Design the piece that joins a robot's swivel reducer to the turret above it. The datum is the reducer's output face, with heights upward.

- Reducer: recess 67 mm in diameter and 2 mm deep; twelve M8 threads on a 100 mm circle. Its 62 mm input shaft turns inside and stands 1 mm above the datum.
- The fixed column surrounds the piece with a 304 mm bore up to +13 mm. The turret must turn clear above that rim.
- Turret: 80 mm centring bore, 5 mm deep; M8 screws on a 276 mm circle at ±72, ±96, ±120 and ±165°; an 8 mm dowel at 108°.
- A cable liner on the axis snaps into a 50 mm hole, 17 mm long.
- A stop dog on an M12 screw hangs below at 115 mm radius, 0°.
- Load: 360 N m turning, 1 kN m tilting.
- 400 a year.

All the faces are round and share one axis, so the table is turned from 6061 and then drilled.

The disc is 296 mm in diameter, which leaves 4 mm to the column all round. At 15 mm thick it lifts the turret 2 mm above the column's rim and gives the M8 and M12 threads their full length.

A 1.5 mm spigot centres it on the reducer, and a 4 mm spigot of 79.96 mm centres the turret. The twelve M8 heads are sunk 8.5 mm, below the face on which the turret lies. Tilting by 1 kN m loads the worst of them with about 4 × 1,000 / (12 × 0.1) = 3.3 kN.

The bore is 63.5 mm for the first 2 mm above the datum, clear of the turning shaft. It then narrows to 50 mm for 17 mm, where the liner grips.

The part in OpenSCAD (millimetres):

```openscad
// Swivel table.

$fn = 96;

PLAY = 0.04;
LEAD_IN = 0.5;
CLEAR_8 = 9;
SINK_8 = 14;
POINT = 0.18;  // the height of the drill's cone, by its diameter

UNIT_45_SHAFT = 62;
UNIT_45_OUT_PCD = 100;
CARRIER_D = 296;
DECK_PCD = 276;
DECK_SCREWS = [72, 96, 120, 165, -72, -96, -120, -165];
DECK_DOWEL = 108;
DECK_PILOT = 80;
TABLE = 15;
SWIVEL_STOP_R = 115;
SWIVEL_LINER_D = 50;

eps = 0.5;

// Places on a bolt circle, at these angles.
module around(pcd, angles, z = TABLE) {
    for (a = angles)
        rotate(a) translate([pcd / 2, 0, z]) children();
}

module through_hole(d, depth) {
    translate([0, 0, -depth - eps]) cylinder(h = depth + 2 * eps, d = d);
}

module cleared(d, depth, sink, sunk) {
    through_hole(d, depth);
    translate([0, 0, -sunk]) cylinder(h = sunk + eps, d = sink);
}

module reamed(d, depth) {
    core = d - 0.2;
    run_on = 1;
    rotate_extrude()
        polygon([
            [0, eps], [d / 2, eps], [d / 2, -depth],
            [core / 2, -depth], [core / 2, -depth - run_on],
            [0, -depth - run_on - POINT * core]
        ]);
}

// The turned section, with a chamfer on each square outside corner.
module half_section() {
    e = LEAD_IN;
    seat = (UNIT_45_SHAFT + 1.5) / 2;
    spigot = (UNIT_45_SHAFT + 5 - PLAY) / 2;
    rim = CARRIER_D / 2;
    pilot = (DECK_PILOT - PLAY) / 2;
    liner = SWIVEL_LINER_D / 2;
    top = TABLE + 4;
    polygon([
        [seat, -1.5 + e], [seat + e, -1.5],
        [spigot - e, -1.5], [spigot, -1.5 + e],
        [spigot, 0],
        [rim - e, 0], [rim, e],
        [rim, TABLE - e], [rim - e, TABLE],
        [pilot, TABLE],
        [pilot, top - e], [pilot - e, top],
        [liner + e, top], [liner, top - e],
        [liner, 2 + e], [liner + e, 2],
        [seat, 2]
    ]);
}

difference() {
    rotate_extrude($fn = 360) half_section();

    around(UNIT_45_OUT_PCD, [0 : 30 : 330]) cleared(CLEAR_8, TABLE, SINK_8, 8.5);
    around(DECK_PCD, DECK_SCREWS) through_hole(8, TABLE);
    around(2 * SWIVEL_STOP_R, [0]) through_hole(12, TABLE);
    around(DECK_PCD, [DECK_DOWEL]) reamed(8, 8);
}
```
